- Joins the wrist bracket of a small robot arm to the back of the servo that rolls the hand.
- Datum: roll axis, on the servo's rear tabs; x sideways, y up.
- Servo, in front: M2 nuts behind tabs at x = ±13.5, y = 8, 16, 24 and 32. Its raised back is 3 mm proud, 20.8 mm wide, round about the axis and ends at y = 33. Two plugs, 10 mm wide, leave it rearward at y = 20 and 26.
- Bracket, behind: a web 24 mm high and 45 mm wide, flat over its middle 37 mm, centred on the axis, with 2.2 mm holes at (±13.5, ±8).
- The servo has no tabs below the axis.
- Moment up to 2 N m about x, if the hand is blocked; normally about 0.5 N m, from the weight of the hand and its load.
- Quantity: 250 a year.

The bracket's four holes are centred on the axis, but the servo has tabs only above it. So the upper pair of screws runs right through into the servo's nuts, and the lower pair ends in this plate, in 3 mm holes for M2 heat-set inserts. The hand's weight pulls on the upper pair and presses on the lower. A blocked hand pulls the inserts hardest, with 2 / (2 × 0.016) = 63 N each, which needs a pull test.

ABS of 5 mm takes a 4 mm insert and clears the 3 mm raised back. Routing from sheet gives the outline without a special tool: the tightest inner corners have a radius of 2 mm, which a 3 mm cutter follows. A laser would melt and char the ABS, and the fumes contain hydrogen cyanide.

The window is 21.6 mm wide and open at the top, so the plugs stay free. That leaves two arms, 5.7 mm wide, for the other servo screws. Below the window 2.7 mm remains, backed by the bracket. The lower part is 44 mm wide, so that it spans the flat of the web.

CAD program (build123d, mm):

```python
"""Wrist plate. z = 0 is the face on the bracket; the servo's rear tabs, the brief's datum, are at z = 5."""

from types import SimpleNamespace as Sizes
from build123d import *

PLATE = 5
CORNER = 1
CLEAR = {2: 2.2, 2.5: 2.7, 3: 3.4}
INSERT_HOLE = 3
MEDIUM = Sizes(width=35.6, head=12, tail=38.6, half=17.75, tab=14.5, nose_r=9, side=(15, 14), ear=(15, -3), end=(8.5, 35.8),
               boss=(22, 32), horn_d=22, horn=20.5, horn_t=3.5, circle=16, screw=2, bearing=(8, 12, 2.5))
SMALL = Sizes(width=32, head=11.5, tail=38.5, body=(24.6, 35.5), half=19, front=18.7, tab=16, nose_r=8, side=13.5, rows=(8, 16, 24, 32),
              end=(8, 36), boss=(20.8, 33), horn_d=22, horn=21, horn_t=4.5, circle=16, screw=2, sockets=(20, 26))
BOSS_PLAY = 0.4
WRIST_FORK = Sizes(servo=MEDIUM, length=34, width=24, window=(12, 4.5), windows=[14, 23])
WRIST_PLATE_W, PLATE_TOP_W, PLATE_TOP, PLATE_WAIST = 44, 33, 35.5, 18


def pair(x, y):
    return [(-x, y), (x, y)]


def both_sides(right):
    return right + [(-x, y) for x, y in reversed(right)]


def small_tab_holes(rows):
    return [p for y in rows for p in pair(SMALL.side, y)]


WRIST_INSERTS = pair(SMALL.side, -SMALL.rows[0])


def boss_outline(width, end):
    """The raised face of a servo: round about the shaft, square at the tail."""
    with BuildSketch() as outline:
        Circle(width / 2)
        Rectangle(width, end, align=(Align.CENTER, Align.MIN))
        fillet(outline.vertices().group_by(Axis.Y)[-1], 1.5 * CORNER)
    return outline.sketch


def small_window():
    """Open at the top, between two arms, for the servo's raised back and its plugs."""
    return boss_outline(SMALL.boss[0] + 2 * BOSS_PLAY, PLATE_TOP + PLATE)


low = WRIST_FORK.width / 2
with BuildPart() as plate:
    with BuildSketch() as outline:
        Polygon(*both_sides([(WRIST_PLATE_W / 2, -low - 1.5), (WRIST_PLATE_W / 2, low), (PLATE_TOP_W / 2, PLATE_WAIST), (PLATE_TOP_W / 2, PLATE_TOP)]), align=None)
        fillet(outline.vertices(), 2 * CORNER)
        add(small_window(), mode=Mode.SUBTRACT)
    extrude(amount=PLATE)
    with Locations(*small_tab_holes(SMALL.rows)):
        Hole(CLEAR[2] / 2)
    with Locations(*WRIST_INSERTS):
        Hole(INSERT_HOLE / 2)

result = plate.part
```
